Each landing leg of a spraying drone is joined to the end of a cross beam by a pair of these parts, one on either side, and 800 are needed a year. In x from the aircraft's middle and z from the ground, the beam is 25 mm high with its top at z = 316, where a deck lies on it, and ends at x = 146, with M4 bolts at (110, 303.5) and (138, 303.5); the leg's square socket, as thick as the beam, has M4 bolts at (169.6, 253.5) and (164.9, 278.1), and a rail passes under the beam out to x = 114 with its top at z = 290.5. In the worst landing the ground pushes each leg up with 640 N at (216, 15), and mud and spray reach everything.

Beam and socket are equally thick, so the joint can be two flat plates in double shear. I cut them by laser from 2 mm 6061, then tumble and anodise them. One shape serves both sides of both legs.

Each plate takes 320 N. At the outer beam bolt, 78 mm inboard of the ground force, that makes 25 N m. Worst is 5 mm further in, where the plate is only 25 mm deep: 20.5 N m gives about 100 MPa, over a third of yield.

The top edge lies flush with the beam under the deck. The lower edge stays at z = 292 until x = 133, which clears the rail by 1.5 mm, then drops steeply to take in both socket bolts.

Bolt holes are 4.2 mm, a close fit, so the leg can rock only a little. At the beam bolts, 28 mm apart, the 0.2 mm of play in these holes would let the foot, 288 mm below, swing 2 mm either way; it is the tightened bolts that hold the leg still while the drone stands. In the worst landing the outer beam bolt must pass 640 x 106 / 28 = 2.4 kN, and an M4 tightened to 3 kN grips its two plates with only about 1.2 kN, so the leg then slips through this play until the holes bear on the bolts. Outer corners are rounded up to 12 mm. A small window, a slot and a 5 mm eye stay clear of the bolts.

The part in build123d (millimetres):

```python
"""Leg cheek."""

import math
from build123d import *

M4_CLOSE = 4.2
SHEET = 2
THICK_SHEET = 3
DECK_TOP = 319
DECK_Z = DECK_TOP - THICK_SHEET
BEAM = (30, 25, 1.5)
BEAM_Z = DECK_Z - BEAM[1] / 2
BEAM_BOLTS = (110, 138)
SKID_X = 216
LEG_SPLAY = 11
CUSHION_D = 30
SKID_Z = CUSHION_D / 2
SOCKET_BOLTS = (243, 268)
CHEEK = [(102, DECK_Z, 2), (178, DECK_Z, 5), (191, 256, 12), (178, 241, 10), (157, 245, 10), (133, 292, 4), (102, 292, 2)]  # x, z, corner radius
CHEEK_WINDOW = [(147, 305, 2), (173, 305, 2), (174, 296, 2), (151, 296, 2)]
CHEEK_SLOT, CHEEK_SLOT_W, CHEEK_EYE, CHEEK_EYE_D = ((145, 284), (152, 267)), 4, (183, 266), 5
CUT = Mode.SUBTRACT


def polar(radius, angle):
    return radius * math.cos(math.radians(angle)), radius * math.sin(math.radians(angle))


def on_leg(out, height):
    """x and z of a point that lies so far outboard of the right leg's axis, so high along it."""
    (c, s) = polar(1, LEG_SPLAY)
    return SKID_X - height * s + out * c, SKID_Z + height * c + out * s


def rounded_outline(corners):
    """A flat outline through (x, y, corner radius) points."""
    with BuildSketch() as outline:
        with BuildLine():
            Polyline(*[c[:2] for c in corners], close=True)
        make_face()
        for x, y, radius in corners:
            if radius:
                fillet(outline.vertices().sort_by_distance((x, y, 0))[0], radius)
    face = outline.sketch.face()
    return face if face.normal_at().Z > 0 else -face


CHEEK_HOLES = [*[(x, BEAM_Z) for x in BEAM_BOLTS], *[on_leg(0, h) for h in SOCKET_BOLTS]]

with BuildPart() as cheek:
    with BuildSketch():
        add(rounded_outline(CHEEK))
        add(rounded_outline(CHEEK_WINDOW), mode=CUT)
        SlotArc(Edge.make_line(*CHEEK_SLOT), CHEEK_SLOT_W, mode=CUT)
        with Locations(CHEEK_EYE):
            Circle(CHEEK_EYE_D / 2, mode=CUT)
        with Locations(*CHEEK_HOLES):
            Circle(M4_CLOSE / 2, mode=CUT)
    extrude(amount=SHEET)

result = cheek.part
```
